A visible anchor that holds the foam body of a 60 g toy aircraft down on its frame. Heights are from the top of the frame's post, on the post's axis.

- The post is 5.4 mm across, with a 1.6 mm through hole.
- A 1.4 x 4 mm screw for plastics comes up through it; its tip reaches 3 mm above the post.
- The foam has a 5.3 mm hole over the post, and its free seat lies 5.4 mm up.
- The foam is to be squeezed by about 0.4 mm, whatever the screw's torque.
- The screw is driven from below, while only the foam keeps the part from turning.
- The top shows, and should look like an ornament.
- Needed: 200,000 a year.

The squeeze has to come from a length, not from the screw's torque. A 5 mm stem therefore lands on the post, and the disc above it stops 0.4 mm below the foam's free surface.

ABS holds the thread. The stem is 3.2 mm across at its end, with a 1.1 mm pilot hole 4 mm deep, so the screw goes 3 mm in, with 1 mm to spare. Its last 1.1 mm is its point, which leaves 1.9 mm of full thread.

The disc is 10.8 mm across and 1.1 mm thick, which spreads the clamp well beyond the foam's hole. Two ears reach 1.9 mm past its edge and sit in the foam, but they are too small to keep the part from spinning as the screw is driven. Forming the thread takes roughly 20 N mm, nearly all of it before the foam is squeezed. The foam, expanded polypropylene of 30 kg/m3, gives way at about 0.2 MPa, so two flanks of 1.9 x 1.1 mm, 6.35 mm from the axis, hold 5 N mm at most. The foam alone can't hold the part, so it is fitted with a key, a tool that holds the disc from above by two opposite holes while the screw is driven. The key's two pins are 1 mm thick, 1 mm long and 7.6 mm apart. The holes are 1.4 mm wide there, and 20 N mm puts 2.6 N on each pin. Ten wedge-shaped holes make the spoked ornament.

It is injection moulded and parts under the disc, with a degree of draft on the stem.

The part in build123d (millimetres):

```python
"""Rosette. z = 0 is the underside of its disc, 5 mm above the post's top; ROSETTE_Z and TOWER_TOP are the heights of these two in the aircraft."""

import math
from build123d import *

DRAFT = 1
SCREW_L = 4
PILOT_D = 1.1
BOSS_D = 3.2
TOWER_TOP = 22
ROSETTE_D, ROSETTE_Z, ROSETTE_T = 10.8, 27, 1.1
ROSETTE_HOLES, ROSETTE_HOLE_R, ROSETTE_HOLE_W = 10, (2.8, 4.5), (0.8, 1.8)  # wedges between its spokes: inner and outer end; an even number, as two opposite ones take the assembly key's 1 mm pins
ROSETTE_EAR_SPAN = 14.6
ROSETTE_EAR_W = 1.4
ABOVE = (Align.CENTER, Align.CENTER, Align.MIN)
BELOW = (Align.CENTER, Align.CENTER, Align.MAX)


def tan(angle):
    return math.tan(math.radians(angle))


def symmetric(left):
    """A plan symmetric about the x axis, from the corners of its +y half in order of x."""
    with BuildSketch() as plan:
        Polygon(*[(x, -y) for x, y in left], *left[::-1], align=None)
    return plan.sketch


def rosette_outline(grow=0.0):
    with BuildSketch() as outline:
        Circle(ROSETTE_D / 2 + grow)
        SlotOverall(ROSETTE_EAR_SPAN + 2 * grow, ROSETTE_EAR_W + 2 * grow)
    return outline.sketch


stem = ROSETTE_Z - TOWER_TOP
with BuildSketch() as wedge:
    add(symmetric([(radius, width / 2) for radius, width in zip(ROSETTE_HOLE_R, ROSETTE_HOLE_W)]))
    fillet(wedge.vertices(), 0.3)
with BuildPart() as rosette:
    with BuildSketch():
        add(rosette_outline())
        with PolarLocations(0, ROSETTE_HOLES, 180 / ROSETTE_HOLES):
            add(wedge.sketch, mode=Mode.SUBTRACT)
    extrude(amount=ROSETTE_T)
    Cone(BOSS_D / 2, BOSS_D / 2 + stem * tan(DRAFT), stem, align=BELOW)
    with Locations((0, 0, -stem)):
        Cylinder(PILOT_D / 2, SCREW_L, align=ABOVE, mode=Mode.SUBTRACT)

result = rosette.part
```
